Upper body of a round robot vacuum, 100,000 a year. Datum: centre on the floor, x rearward, y right, z up; mm.

Chassis rim: z 31, radius 149 behind, 141 ahead. Six 2.9 screws from below, boss ends z 48: (-124,±42), (-5,±66), (116,±62). A bumper covers the front and moves 4; its posts: radius 143.2, ±25° and ±50°. Lid and fascia, 238 across, lie over z 74. Lid arms, 30 wide at y ±71, turn 100° on 4 mm pins at x -76, z 72.3; expect 31 N at the lid's edge, 195 away. Dust box lifts out: x -40.3 to 107.8, y ±48.8, catches 1.7 further at y 0, tab to 114. Magnets 8×2: (90,±60). Filler: (68,-76), 33 clear. Fascia screws 2.2: (-94,±64), (-109,0). Key stems 3.5: (-89.5,±12.5); key board: (-89.5,±22), z 65. Sensor screws: radius 126.5, z 59.5, 0° and ±70°. Fan and motor air leave rearward, y ±24.5, below z 43.4. USB plug 12.35×6.5: 116° right.

One ABS moulding, 2.8 mm thick, carries deck, rear wall and all bosses. Behind the bumper the wall is left open up to z 61, with four notches above for the bumper's posts.

The lid's arms need room below the deck, so each sinks into a tray reaching down to z 65. The tray holds the pin's cradles, and its edge stops the arm's nose about 21 mm behind the pin. A lean on the open lid gives 31 × 195 / 2 / 21 = 144 N there, so the tray's root has a 1.4 mm cove.

A skirt round the dust box opening stiffens the deck, and two sloped ribs lead the box in. Twelve slots, 4.5 mm wide, let out the air. They and the USB opening run down to the lower edge and their sides lean 3 degrees, so the mould's halves can form them without moving cores.

CAD program (CadQuery, mm):

```python
"""Top shell."""

from math import acos, cos, hypot, radians, sin, tan
import cadquery as cq

SIDES = (-1, 1)
DRAFT = 1
RIB_DRAFT = 0.6
SHUT_OFF = 3  # the lean of edges along which a mould's halves shut on each other
THICK_COVE = 1.4
THIN_COVE = 0.8
BODY_R, HEIGHT = 149.5, 78
RING_R, RING_Z = 124.5, 77.5  # inner edge of the raised ring
EDGE_R, EDGE_Z, EDGE_BLEND, CROWN = 149, 69, 1.2, 1  # its outer edge, the blend there, and its rise between the two
SPLIT_Z, DECK_Z = 31, 74  # where the top shell meets the chassis, and its deck under the lid
GAP_X, GAP_SLANT = 4.5, 27  # between rear ring and bumper
NOSE_R, SHOULDER_R, SHOULDER_Z = 141, 123, 67.5  # the body behind the bumper
BEVEL_ANGLE = 38  # finger bevel behind the lid
SKIN = 2.8
WINDOW_Z = 55.5
WINDOW_ANGLES = (-70, 0, 70)
OPEN_X = -15
OPEN_Z = 61
KEY_X = -89.5
OVAL = (11.2, 26)
BIG, SMALL = (6, 2.3, 3.2), (4.6, 1.7, 2.4)
TOWER_Z = 48
TOWERS = [(x, s * y) for x, y in ((-124, 42), (-5, 66), (116, 62)) for s in SIDES]
EYE_EAR_R = 126.5
EYE_Z = WINDOW_Z + 4
BUMPER_SCREW_ANGLES = (-50, -25, 25, 50)
HINGE_X = -76
HINGE_Z = 72.3
HINGE_Y = 71
HINGE_D = 4
NECK_W = 30
NECK_R = 20
NOSE_REACH = 22.3
HINGE_PIN, TRAY_Z, GUSSET_Z, GUSSET_END = NECK_W / 2 + 3, 65, 68.8, 62  # sized for 31 N at the open lid's edge
MAGNETS, MAGNET_D, MAGNET_H = [(90, s * 60) for s in SIDES], 8, 2
MAGNET_SEAT = MAGNET_D + 0.1
FASCIA_SCREWS, FASCIA_SEAT = [(-94, -64), (-109, 0), (-94, 64)], 69.3
KEY_Y = 12.5
KEY_STEM = 3.5
KEY_FLANGE_Z = 74.3
KEY_STOP = 0.7
BOX_FRONT = -39.5
BOX_END = 107
BOX_Y = 48
SHELF_Z = 47
CATCH_W = 14
COVER_LIP = 0.8
THUMB_REACH = 7
GUIDE_Y = 25
GASKET_T = 3
GASKET_W = 3
FOAM_RING = (41, 41 - 2 * GASKET_W, GASKET_T)
FAN_Z = 29.5
SCROLL_H = 13.9
VENT_Y, VENTS, VENT_PITCH, VENT_W = 24.5, 6, 6, 4.5  # the exhaust's slots; as many on the left let out the air that cools the motor
FILLER_AT = (68, -76)
BOARD_T = 1.6
KEYS_AT = (KEY_X, 0, 63.4)
KEY_HOLES = [(0, s * 22) for s in SIDES]
USB_ANGLE = 116


def panel(x0, x1, y0, y1, r=0):
    """A rectangle between those limits, with corners of radius r."""
    sketch = cq.Sketch().push([((x0 + x1) / 2, (y0 + y1) / 2)]).rect(abs(x1 - x0), abs(y1 - y0)).reset()
    return sketch.vertices().fillet(r).reset() if r else sketch


def centred(length, width, r=0):
    return panel(-length / 2, length / 2, -width / 2, width / 2, r)


def upright(outline, z0, z1, draft=DRAFT):
    """An outline at height z0, carried up or down to z1. It leans in by the draft on its way."""
    return cq.Workplane(origin=(0, 0, z0)).placeSketch(outline).extrude(z1 - z0, taper=draft)


def coved(solid, z, r):
    """That wall or rib with a cove of radius r round its foot, where it hangs on a face at height z."""
    floor = cq.Workplane(origin=(0, 0, z)).circle(2 * BODY_R).extrude(5)
    foot = floor.union(solid).edges().filter(lambda edge: abs(edge.Center().z - z) < 0.01 and edge.Length() < 4 * BODY_R)
    return foot.fillet(r).cut(floor)


def turned(*points, corner=None, r=0):
    """A section of (radius, height) points, revolved about z; the point of index corner is rounded with radius r."""
    section = cq.Sketch().polygon([*points, points[0]])
    if r:
        section = section.vertices(cq.selectors.NearestToPointSelector((*points[corner], 0))).fillet(r).reset()
    return cq.Workplane("XZ").placeSketch(section).revolve(360, (0, 0, 0), (0, 1, 0))


def bore(d, z0, z1, draft=0):
    """A round plug from z0, where it is d across, to z1."""
    end = d / 2 - abs(z1 - z0) * tan(radians(draft))
    return turned((0, z0), (d / 2, z0), (end, z1), (0, z1))


def post(d, z0, z1, draft=RIB_DRAFT):
    """A round post from z0 to its tip at z1, where it is d across."""
    return bore(d, z1, z0, -draft)


def across(points, y):
    """An outline of (x, z) points, extruded from -y to y."""
    return cq.Workplane("XZ").polyline(points).close().extrude(y, both=True)


def around(angle, r):
    """A place on the rim, angle degrees to the right of straight ahead; its x points outward."""
    return cq.Location((0, 0, 0), (0, 0, 1), 180 - angle) * cq.Location((r, 0, 0))


def at(places, tool):
    """Copies of that tool at those places."""
    return cq.Workplane().pushPoints(places).eachpoint(lambda place: tool.val().moved(place))


def add_bosses(body, places, screw, z0, z1, depth):
    """Screw bosses from z0 down to their tips at z1, with pilot holes for tapping screws."""
    body = body.union(at(places, post(screw[0], z0, z1)))
    return body.cut(at(places, bore(screw[1] + 0.1, z1, z1 + depth, RIB_DRAFT)))


def half(z0, z1, inset=0):
    """All that lies behind the two slanted gaps."""
    slope = tan(radians(GAP_SLANT))
    x = GAP_X + inset * hypot(1, slope)
    corners = [(x - 40 * slope, 40 - EDGE_R), (x + 20 * slope, -EDGE_R - 20), (2 * BODY_R, -EDGE_R - 20)]
    corners += [(x, -y) for x, y in corners[::-1]]
    return cq.Workplane(origin=(0, 0, z0)).polyline(corners).close().extrude(z1 - z0, taper=DRAFT)


def ring(z0, z1, wall=0):
    """The drum from z0 up, with the crowned ring that rises from height z1; with a wall, the room inside it."""
    foot = BODY_R - wall - (BODY_R - EDGE_R) * (z0 - SPLIT_Z) / (EDGE_Z - SPLIT_Z)
    inner, outer = (RING_R + wall, RING_Z - 1.25 * wall), (EDGE_R - wall, EDGE_Z - 0.7 * wall)
    outline = (
        cq.Workplane()
        .moveTo(*inner)
        .sagittaArc(outer, CROWN)
        .lineTo(foot, z0)
        .lineTo(0, z0)
        .lineTo(0, z1)
        .lineTo(RING_R + wall - 0.1, z1)
        .close()
    )
    section = (
        cq.Sketch()
        .face(outline.val())
        .vertices(cq.selectors.NearestToPointSelector((*outer, 0)))
        .fillet(THICK_COVE if wall else EDGE_BLEND)
        .reset()
    )
    return cq.Workplane("XZ").placeSketch(section).revolve(360, (0, 0, 0), (0, 1, 0))


def shell_skin(wall=0):
    """The top shell's outer body; with a wall, the room inside it."""
    nose = turned((0, SPLIT_Z - wall), (NOSE_R - wall, SPLIT_Z - wall), (NOSE_R - wall - 0.6, SHOULDER_Z - 0.7 * wall),
                  (SHOULDER_R - 0.2 * wall, DECK_Z - wall), (0, DECK_Z - wall), corner=2, r=wall and THICK_COVE)
    return ring(SPLIT_Z - wall, DECK_Z - wall, wall).intersect(half(SPLIT_Z - wall, HEIGHT, wall)).union(nose)


def vent_slots():
    """The exhaust slots, which are open to the wall's lower edge."""
    slot = upright(panel(136, BODY_R + 2, -VENT_W / 2, VENT_W / 2), SPLIT_Z, FAN_Z + SCROLL_H, SHUT_OFF)
    return at([(0, s * VENT_Y + (k - (VENTS - 1) / 2) * VENT_PITCH) for s in SIDES for k in range(VENTS)], slot)


def usb_opening():
    opening = upright(centred(10, 13.4), SPLIT_Z, SPLIT_Z + 7.2, SHUT_OFF)  # USB-C plug's overmould 12.35 x 6.5
    return at([around(USB_ANGLE, BODY_R)], opening)


def front_opening():
    return upright(panel(-BODY_R, OPEN_X, -BODY_R, BODY_R), SPLIT_Z, OPEN_Z, SHUT_OFF)


def bumper_notches():
    """Notches of 13 x 14 at their lower end, which widen upward."""
    spread = 2 * (DECK_Z - OPEN_Z) * tan(radians(SHUT_OFF))
    notch = upright(centred(13 + spread, 14 + spread), DECK_Z, OPEN_Z, SHUT_OFF)
    return at([around(angle, NOSE_R + 1.5) for angle in BUMPER_SCREW_ANGLES], notch)


def pin_cradle():
    """The room for a hinge pin: the outline that a belt takes round two circles, one above the other."""
    r0, r1, rise = HINGE_D / 2 + 0.1, HINGE_D / 2 + 0.2, 5
    a = acos((r0 - r1) / rise)
    return (
        cq.Workplane("XZ", origin=(0, 0, HINGE_Z + 0.1))
        .moveTo(r0 * sin(a), r0 * cos(a))
        .lineTo(r1 * sin(a), rise + r1 * cos(a))
        .threePointArc((0, rise + r1), (-r1 * sin(a), rise + r1 * cos(a)))
        .lineTo(-r0 * sin(a), r0 * cos(a))
        .threePointArc((0, -r0), (r0 * sin(a), r0 * cos(a)))
        .close()
        .extrude(HINGE_PIN + 0.3, both=True)
    )


under, well = DECK_Z - SKIN, SHELF_Z + 0.5
shell = shell_skin().cut(shell_skin(SKIN))
bevel = (
    cq.Workplane("XZ")
    .polyline([(RING_R - 1, RING_Z - 3.2), (RING_R + 3, RING_Z + 0.8), (RING_R - 1, RING_Z + 0.8)])
    .close()
    .revolve(BEVEL_ANGLE, (0, 0, 0), (0, 1, 0))
    .rotate((0, 0, 0), (0, 0, 1), -BEVEL_ANGLE / 2)
)
shell = shell.cut(bevel)

# Behind the bumper the wall is open, but for a cheek at each gap
shell = shell.cut(front_opening()).cut(bumper_notches()).cut(vent_slots()).cut(usb_opening())

# Well of the dust box, and the way to the tank's filler
ribs = [panel(x - 0.8, x + 0.8, -BODY_R, BODY_R) for x in (40, 107)] + [panel(BOX_END, BODY_R, y - 0.8, y + 0.8) for y in (-25, 25)]
ribs = [upright(rib, HEIGHT, under - 8, RIB_DRAFT) for rib in ribs]
deck, room = bore(2 * (RING_R + SKIN - 0.2), under, well), shell_skin(1.5)
for rib in ribs:
    shell = shell.union(rib.intersect(room))
for rib in ribs:
    shell = shell.union(coved(rib, under, THIN_COVE).intersect(deck))
for outline in (panel(BOX_FRONT - 6.6, BOX_END + 6.6, -BOX_Y - 4, BOX_Y + 4, 14.6), panel(BOX_END, BOX_END + THUMB_REACH + 4.1, -CATCH_W, CATCH_W, 4.6)):
    shell = shell.union(coved(upright(outline, under, well), under, THICK_COVE))
shell = shell.cut(upright(panel(BOX_FRONT - 4, BOX_END + 4, -BOX_Y - 1.4, BOX_Y + 1.4, 12), DECK_Z, well))
shell = shell.cut(upright(panel(BOX_END, BOX_END + THUMB_REACH + 1.5, 2.6 - CATCH_W, CATCH_W - 2.6, 2), DECK_Z, well))
foot = BOX_FRONT - COVER_LIP - 0.2
guide = upright(panel(BOX_FRONT - 5, foot, -0.9, 0.9), well, DECK_Z, RIB_DRAFT).cut(
    across([(foot + 0.2, well), (BOX_FRONT - 4.4, DECK_Z), (foot + 0.2, DECK_Z)], 2)
)
shell = shell.union(at([(0, s * GUIDE_Y) for s in SIDES], guide))
shell = shell.cut(at([FILLER_AT], bore(FOAM_RING[1] - 2, DECK_Z, under, DRAFT)))

# Under each hinge arm a tray, which carries the cradles of its pins and the edge that stops it
slot, edge, end = NECK_W / 2 + 0.6, NECK_R - 0.1, GUSSET_END + 9
block = upright(panel(-10, GUSSET_END + 4, -slot - 4.2, slot + 4.2, 2), under + 0.5, TRAY_Z, RIB_DRAFT)
tray = block.union(coved(block, under, THICK_COVE)).cut(
    across([(NOSE_REACH + 1, TRAY_Z), (end, under + 1), (end, TRAY_Z - 1), (NOSE_REACH + 1, TRAY_Z - 1)], NECK_W)
)
hollow = upright(panel(-4.5, GUSSET_END + 4, -slot, slot, 1.2), DECK_Z, TRAY_Z, RIB_DRAFT).cut(
    across([(-9, GUSSET_Z - 0.4), (edge + 0.5, GUSSET_Z - 0.4), (GUSSET_END + 3, DECK_Z), (end, DECK_Z), (end, TRAY_Z - 1),
            (-9, TRAY_Z - 1)], NECK_W)
)
hinges = [(HINGE_X, s * HINGE_Y) for s in SIDES]
shell = shell.union(at(hinges, tray)).cut(at(hinges, hollow))
shell = shell.cut(at(hinges, upright(panel(-7.6, edge, 0.15 - slot, slot - 0.15, 1.4), TRAY_Z, under, RIB_DRAFT)))
shell = shell.cut(at(hinges, pin_cradle()))
shell = shell.union(at(MAGNETS, post(MAGNET_D + 3, under, under - 1.4)))
shell = shell.cut(at(MAGNETS, bore(MAGNET_SEAT, DECK_Z, DECK_Z - MAGNET_H)))

# Cups for the fascia's bosses, guides for the keys
shell = shell.union(at(FASCIA_SCREWS, post(8, under, FASCIA_SEAT - 1.8)))
shell = shell.cut(at(FASCIA_SCREWS, bore(SMALL[0] + 0.6, DECK_Z, FASCIA_SEAT, RIB_DRAFT)))
shell = shell.cut(at(FASCIA_SCREWS, bore(SMALL[2], FASCIA_SEAT, FASCIA_SEAT - 2)))
shell = shell.cut(at([(KEY_X, 0)], upright(centred(2 * OVAL[0], 2 * OVAL[1], 5), DECK_Z, KEY_FLANGE_Z - KEY_STOP)))
shell = shell.cut(at([(KEY_X, s * KEY_Y) for s in SIDES], bore(KEY_STEM + 0.4, DECK_Z, under)))

# Bosses for key board, obstacle sensors and the screws from below
shell = add_bosses(shell, [(KEYS_AT[0] + x, KEYS_AT[1] + y) for x, y in KEY_HOLES], SMALL, under, KEYS_AT[2] + BOARD_T, 6.5)
shell = add_bosses(shell, [around(angle, EYE_EAR_R) for angle in WINDOW_ANGLES], SMALL, under - 0.3, EYE_Z, 10)
for places, root in ((TOWERS[:2], 69.6), (TOWERS[2:4], under), (TOWERS[4:], 74.2)):
    shell = add_bosses(shell, places, BIG, root, TOWER_Z, min(root - TOWER_Z - 2, 21))

result = shell
```
